Drivers climb into a drill rig's cab over steps on the flat outer wall of a tank, and this part is the frame of one step, round a slotted 4 mm tread plate that is cut to suit it. The tank's wall is 4 mm thick, backed by two upright ribs 10 mm thick and 354 mm apart between centres; the step may stand out 155 mm at most, to stay inside the wheels. It carries 1.5 kN, possibly all on one front corner, with muddy boots and the odd knock from rock, and 160 are made a year.

The wall alone is too thin to hang a person on, so the frame's two legs have to meet it exactly where the ribs are. A strip of S355, 40 × 6 mm, is bent into a U 360 mm wide outside. That puts the middles of its legs 354 mm apart.

It stands out 140 mm, 15 less than allowed, and still takes the front of a boot. With 1.5 kN at the front edge, each leg sees 105 N m on a section modulus of 6 × 40² / 6 = 1,600 mm³, or 66 MPa. With everything on one corner it is 131 MPa, well below yield.

The strip stands on edge, which gives this strength and leaves a rim round the tread to hold the boot. Two bends with a 12 mm inner radius, twice the thickness, need no special tool and leave no sharp corner at shin height.

The part in build123d (millimetres):

```python
"""Step."""

import math
from build123d import *

LIGHT = 6
STEP_W = 360
STEP_OUT = 140
STEP_H = 40


def rounded_path(corners, closed):
    """Lines and arcs through (x, y) corners; a third number rounds that corner."""
    points, runs = [Vector(c[0], c[1]) for c in corners], []
    for k, (corner, p) in enumerate(zip(corners, points)):
        if len(corner) < 3 or not corner[2]:
            runs.append((p, None, p))
            continue
        a, b = (points[k - 1] - p).normalized(), (points[(k + 1) % len(points)] - p).normalized()
        half = math.acos(a.dot(b)) / 2
        leg = corner[2] / math.tan(half)
        runs.append((p + a * leg, p + (a + b).normalized() * (corner[2] / math.sin(half) - corner[2]), p + b * leg))
    edges = []
    for k, (start, middle, end) in enumerate(runs):
        if middle is not None:
            edges.append(Edge.make_three_point_arc(start, middle, end))
        if closed or k + 1 < len(runs):
            edges.append(Edge.make_line(end, runs[(k + 1) % len(runs)][0]))
    return edges


def facing_up(edges):
    face = Face(Wire(edges))
    return face if face.normal_at().Z > 0 else -face


def outline(*corners):
    """A face through (x, y) corners; a third number rounds that corner."""
    return facing_up(rounded_path(corners, True))


def folded(corners, t):
    """The section of a bent sheet, t to the left of the line through corners; a third number is a bend's inner radius."""
    points = [Vector(c[0], c[1]) for c in corners]
    lefts = [(q - p).normalized().rotate(Axis.Z, 90) for p, q in zip(points, points[1:])]
    near, far = [], []
    for corner, p, a, b in zip(corners, points, lefts[:1] + lefts, lefts + lefts[-1:]):
        q, r, inward = p + (a + b) * (t / (1 + a.dot(b))), corner[2] if len(corner) > 2 else 0, a.cross(b).Z > 0
        near.append((p.X, p.Y, r and r + t * inward))
        far.append((q.X, q.Y, r and r + t * (not inward)))
    return outline(*near, *far[::-1])


STEP = [(0, -STEP_W / 2), (STEP_OUT, -STEP_W / 2, 12), (STEP_OUT, STEP_W / 2, 12), (0, STEP_W / 2)]

with BuildPart() as step:
    with BuildSketch():
        add(folded(STEP, LIGHT))
    extrude(amount=STEP_H / 2, both=True)

result = step.part
```
